- Closes one side of a drone's centre body and ties its two plates and two arm roots together.
- Datum: body centre, halfway between the plates; x sideways, y fore and aft.
- Plates: 46 mm apart, with 4.5 mm holes for M4 screws at x = 135, y = ±52 and ±92. The screws go in from outside; loose nuts could hardly be held inside afterwards.
- Arm roots: on lines at ±45 degrees, 48 mm wide, starting 220 mm from the centre. Each flank has M4 threads 226 mm out, 13 mm above and below the middle.
- Leg pillars leave room only to x = 147.3 where y is within ±107.
- Two thin leads pass at y = 92, mid-height, in a grommet for an 8 mm hole.
- Load: 255 N of thrust on each arm, 785 mm out, tries to slide the plates over each other.
- Outdoors; 600 a year.

The plates need a shear wall between them, and the roots need a tie. One bent sheet does both: a channel between the plates, with a tab at each end turned 45 degrees onto a root's flank.

I cut it by laser from 1.5 mm 5052, which bends well to a 1.5 mm inner radius, and anodise it. At 600 a year that needs no press tool.

- The channel is 46 mm high and its flanges are 200 mm long, enough for all four screws on each side.
- The flange holes are 5.4 mm, for M4 clinch nuts, because loose nuts could hardly be held inside later.
- The outer face lies at x = 147, just clear of the leg pillars.
- The tabs are 38 mm high, so they pass between the plates. They reach 233 mm from the centre, 13 mm over each root, where two screws hold them.
- An 8 mm hole takes the grommet.

CAD program (CadQuery, mm):

```python
"""Side web, from the middle of its outer face, 147 mm from the body's centre; x points outward."""

import math
import cadquery as cq


def cos(degrees):
    return math.cos(math.radians(degrees))


def tan(degrees):
    return math.tan(math.radians(degrees))


CLEAR = {3: 3.4, 4: 4.5, 5: 5.5}
PLATE_GAP = 46
SIDE_WEB = 147
WEB_T, WEB_FLANGE, WEB_FLANGE_L = 1.5, 19, 200
WEB_SCREW_IN, WEB_SCREWS = 12, (-92, -52, 52, 92)
CLINCH_HOLE = 5.4  # for an M4 self-clinching nut
TAB_H, TAB_END = 38, 233
TAB_SCREW_R, TAB_SCREW_Z = 226, 13
WEB_GROMMET_HOLE = 8
HINGE_W = 48
LEG_Y = 92


def web_tab(face):
    """Where a web's inner face meets the flank of a root, and how far its tab runs on along that flank."""
    kink = face - WEB_T - HINGE_W / 2 / cos(45)
    return kink, TAB_END - (face - WEB_T + kink) * cos(45)


t, high, (kink, tab) = WEB_T, PLATE_GAP / 2, web_tab(SIDE_WEB)
tip = cq.Vector(-t + tab * cos(45), kink + tab * cos(45), 0)
out = cq.Vector(t * cos(45), -t * cos(45), 0)
screw = tip - cq.Vector(cos(45), cos(45), 0) * (TAB_END - TAB_SCREW_R)

# web with a bent tab at each end
plan = [(-t, kink), (tip.x, tip.y), (tip.x + out.x, tip.y + out.y), (0, kink - t * tan(22.5))]
web = (
    cq.Workplane("XY", origin=(0, 0, -TAB_H / 2))
    .polyline(plan + [(x, -y) for x, y in plan[::-1]])
    .close()
    .extrude(TAB_H)
    .edges("|Z")
    .filter(lambda e: abs(e.Center().x) < 0.01)
    .fillet(t)
    .edges("|Z")
    .filter(lambda e: abs(e.Center().x + t) < 0.01)
    .fillet(2 * t)
)

# flanges
channel = [(0, high), (-WEB_FLANGE, high), (-WEB_FLANGE, high - t), (-t, high - t)]
flanges = (
    cq.Workplane("XZ", origin=(0, WEB_FLANGE_L / 2, 0))
    .polyline(channel + [(x, -z) for x, z in channel[::-1]])
    .close()
    .extrude(WEB_FLANGE_L)
    .edges("|Y")
    .filter(lambda e: abs(e.Center().x + t) < 0.01)
    .fillet(t)
    .edges("|Y")
    .filter(lambda e: abs(e.Center().x) < 0.01)
    .fillet(2 * t)
)

# holes
clinch_holes = (
    cq.Workplane("XY", origin=(0, 0, -high))
    .pushPoints([(-WEB_SCREW_IN, y) for y in WEB_SCREWS])
    .circle(CLINCH_HOLE / 2)
    .extrude(PLATE_GAP)
)
grommet_hole = cq.Workplane("YZ").center(LEG_Y, 0).circle(WEB_GROMMET_HOLE / 2).extrude(-t)
tab_holes = (
    cq.Workplane(cq.Plane(origin=screw, xDir=(0, 0, 1), normal=out))
    .pushPoints([(-TAB_SCREW_Z, 0), (TAB_SCREW_Z, 0)])
    .circle(CLEAR[4] / 2)
    .extrude(t)
)

result = (
    web.union(flanges)
    .cut(clinch_holes)
    .cut(grommet_hole)
    .cut(tab_holes)
    .cut(tab_holes.mirror("XZ"))
)
```
